- Two of these together grip the fixed shaft of a wheel hub motor, one above it and one below, and hang it from a bracket.
- Datum: shaft axis, in the middle of the gripped length; x along the shaft, y forward.
- Shaft: 16 mm, with level flats 14 mm apart over a length of 38.1 mm, between shoulders.
- Bracket: flat underside 18.5 mm above the axis, 48 mm along x; M6 threads at (±11, ±20); two 5.1 mm dowel holes at (0, ±22).
- Wheel: its middle is 59 mm outboard; the tyre begins at x = 34 mm.
- The floor is 82.5 mm below the axis; keep 50 mm clear.
- Loads: 500 N upward at the wheel, 15 N m of drive torque, reversing.
- Wet floors, detergent.
- 800 pieces a year, four per robot.

The flats must carry reversing torque without working loose, so the shaft is squeezed and not just keyed. Both pieces are the same block, 38 × 58 × 18 mm, which means one program and no left or right.

Each has a groove 16.1 mm wide and 6.5 mm deep. Two grooves make 13 mm for flats 14 mm apart, so a 1 mm gap remains and the screws' force goes into the shaft. If one flat took all the torque, its edge pressure would be 6 × 15,000 / (38 × 7.7²) = 40 MPa, which 6061-T6 bears easily.

The 38 mm length fits between the shaft's shoulders, which hold the wheel sideways. Four 6.6 mm holes pass the M6 screws. Two holes of 4.97 mm grip 5 mm dowels, which align the upper piece to the bracket. Flat bar is milled from one side, holes included, then faced on the back.

The model, in build123d:

```python
"""Axle clamp. One of two like halves that squeeze the flats of the hub motor's shaft; origin on the split face."""

from build123d import *

AXLE_D = 16
AXLE_FLATS = 14
CLAMP_L = 38
CLAMP_W = 58
CLAMP_H = 18
CLAMP_GAP = 1
CLAMP_BOLTS = (22, 40)
DOWEL_PRESS = 4.97
DOWEL_PITCH = 44
UP = (Align.CENTER, Align.CENTER, Align.MIN)
SIDES = (-1, 1)
CLAMP_HOLES = [(i * CLAMP_BOLTS[0] / 2, j * CLAMP_BOLTS[1] / 2) for i in SIDES for j in SIDES]
DOWEL_HOLES = [(0, k * DOWEL_PITCH / 2) for k in SIDES]

with BuildPart() as clamp:
    Box(CLAMP_L, CLAMP_W, CLAMP_H, align=UP)
    fillet(clamp.edges().filter_by(Axis.Z), 4)
    Box(CLAMP_L, AXLE_D + 0.1, AXLE_FLATS - CLAMP_GAP, mode=Mode.SUBTRACT)
    with Locations(CLAMP_HOLES):
        Hole(3.3)
    with Locations(DOWEL_HOLES):
        Hole(DOWEL_PRESS / 2)

result = clamp.part
```
